- Closes the gearbox in the swing arm of a robot vacuum's drive wheel, and holds the outer ends of its gear pins.
- Datum: the arm's pivot axis; x to the wheel axle at x 60, z outward.
- Case: rim at z 14.1, wall 1.6, outline a belt round circles of radius 15.7 (pivot) and 23.5 (axle). Screws ST2.2 at (−11.6, 0) and (43.5, ±17.6).
- Pins: 2 mm, at x 18 and x 36, ending at z 15. The gears on them end at z 9.8 and z 13.7. The wheel's gear, radius 20.2 about the axle, also ends at z 13.7.
- Load: 0.6 N m at the wheel, so 30 N on the teeth at x 36.
- The arm swings by 25° beside a fixed wall at z 18.5 and must not scrape along it when pushed sideways.
- Hair and grit outside, grease inside.
- 600,000 a year.

Both pins need support beyond their gears, above all the one at x 36, whose loaded pinion lies right under the cover. The cover is a 1.6 mm plate of ABS that follows the case's rim, 0.1 inside it.

At x 18 a boss reaches down to z 9.9, because the gear there ends early; without it, 4 mm of pin would stand free. At x 36 the boss is only 0.3 high. Both end 0.1 above their gears and so keep them in place. The bores are 2.05 mm with a lead-in, and small caps outside keep 1.1 mm of plastic over the pin ends.

The pin at x 18 is met first, with the cover still 5.1 mm above its seat, and by the boss's lead-in alone. Tapered lips 1.2 mm high then find the inside of the rim just as the bore at x 36 comes to its pin, which helps to meet that one by hand. On the pivot's axis a 4 mm stud reaches z 18.1. It touches the wall first, where the arm's movement is smallest.

CAD program (CadQuery, mm):

```python
"""Wheel case cover."""

import math
import cadquery as cq

THIN = 1.6
DRAFT = 0.6
SMALL_CLEAR = 2.5
PIN = 2
COARSE = 0.6
PINION = 14
COMPOUND = 46
WHEEL_TEETH = 66
FACE = 3.5  # width of a wheel; each plane of gears lies one STEP above the last
STEP = FACE + 0.4
CENTRES = COARSE * (PINION + COMPOUND) / 2
SWING_L = 2 * CENTRES + COARSE * (PINION + WHEEL_TEETH) / 2
CASE_X = 126.5
CASE_DEPTH = 14.1
CASE_R = (15.7, 23.5)
CASE_SCREWS = [(-11.6, 0), (43.5, 17.6), (43.5, -17.6)]
WELL_X = (103.8, 145)


def polar(radius, angle, about=(0, 0)):
    return about[0] + radius * math.cos(math.radians(angle)), about[1] + radius * math.sin(math.radians(angle))


def level(z):
    return cq.Workplane("XY", origin=(0, 0, z))


def discs(places, diameter, z0, z1, draft=0):
    """Round prisms, at their true size at z0, drawn out to z1 and narrowing by the draft on the way."""
    return level(z0).pushPoints(places).circle(diameter / 2).extrude(z1 - z0, taper=draft)


def lead_in(places, diameter, z):
    """Chamfers on holes that start at z and run up."""
    return discs(places, diameter + 0.7, z, z + 0.6, 33)


def pilot(about, start, end, radius, z):
    """Tapered lip on a cover, which finds the inside of the case's rim."""
    inner, outer = radius - 1.2, radius - 0.1
    slope = 1.2 * math.tan(math.radians(10))
    ring = (
        cq.Workplane("XZ")
        .polyline([(inner, 0), (outer, 0), (outer - slope, 1.2), (inner + slope, 1.2)])
        .close()
        .revolve(360, (0, 0, 0), (0, 1, 0))
        .rotate((0, 0, 0), (0, 0, 1), (start + end) / 2 + 180)  # keeps the seam out of the lip
    )
    wedge = (
        cq.Workplane("XY")
        .polyline([(0, 0)] + [polar(2 * outer, start + k * (end - start) / 3) for k in range(4)])
        .close()
        .extrude(2, taper=10)
    )
    return ring.intersect(wedge).mirror("XY").translate((*about, z))


ORIGIN = [(0, 0)]
CASE_PLANES, PIN_FOOT = [2.4 + k * STEP for k in range(3)], 1
CASE_PINS, AXLE = [(CENTRES, 0), (2 * CENTRES, 0)], (SWING_L, 0)


def case_outline(z, grow=0):
    """The outline that a belt takes round the two ends of the case."""
    small, large = (radius + grow for radius in CASE_R)
    way = math.degrees(math.acos((small - large) / SWING_L))
    return (
        level(z)
        .moveTo(*polar(small, way))
        .threePointArc((-small, 0), polar(small, -way))
        .lineTo(*polar(large, -way, AXLE))
        .threePointArc((SWING_L + large, 0), polar(large, way, AXLE))
        .close()
    )


def make_wheel_case_cover():
    top = CASE_DEPTH + THIN
    return (
        case_outline(CASE_DEPTH, -0.1)
        .extrude(THIN, taper=1)
        .union(discs(CASE_PINS[:1], 5, CASE_DEPTH, CASE_PLANES[2] - 0.3, DRAFT))
        .union(discs(CASE_PINS[1:], 5, CASE_DEPTH, CASE_DEPTH - 0.3))
        .union(discs(ORIGIN, 4, top, WELL_X[1] - CASE_X - 0.4))  # takes the thrust against the well
        .union(discs(CASE_PINS, 4.4, top, PIN_FOOT + 15.2, DRAFT))
        .union(pilot((0, 0), 100, 150, CASE_R[0] - THIN, CASE_DEPTH))
        .union(pilot((0, 0), 210, 260, CASE_R[0] - THIN, CASE_DEPTH))
        .union(pilot(AXLE, -80, 80, CASE_R[1] - THIN, CASE_DEPTH))
        .cut(discs(CASE_PINS, PIN + 0.05, CASE_PLANES[1], PIN_FOOT + 14.1))
        .cut(lead_in(CASE_PINS[:1], PIN, CASE_PLANES[2] - 0.3))
        .cut(lead_in(CASE_PINS[1:], PIN, CASE_DEPTH - 0.3))
        .cut(discs(CASE_SCREWS, SMALL_CLEAR, CASE_DEPTH, top))
    )


result = make_wheel_case_cover()
```
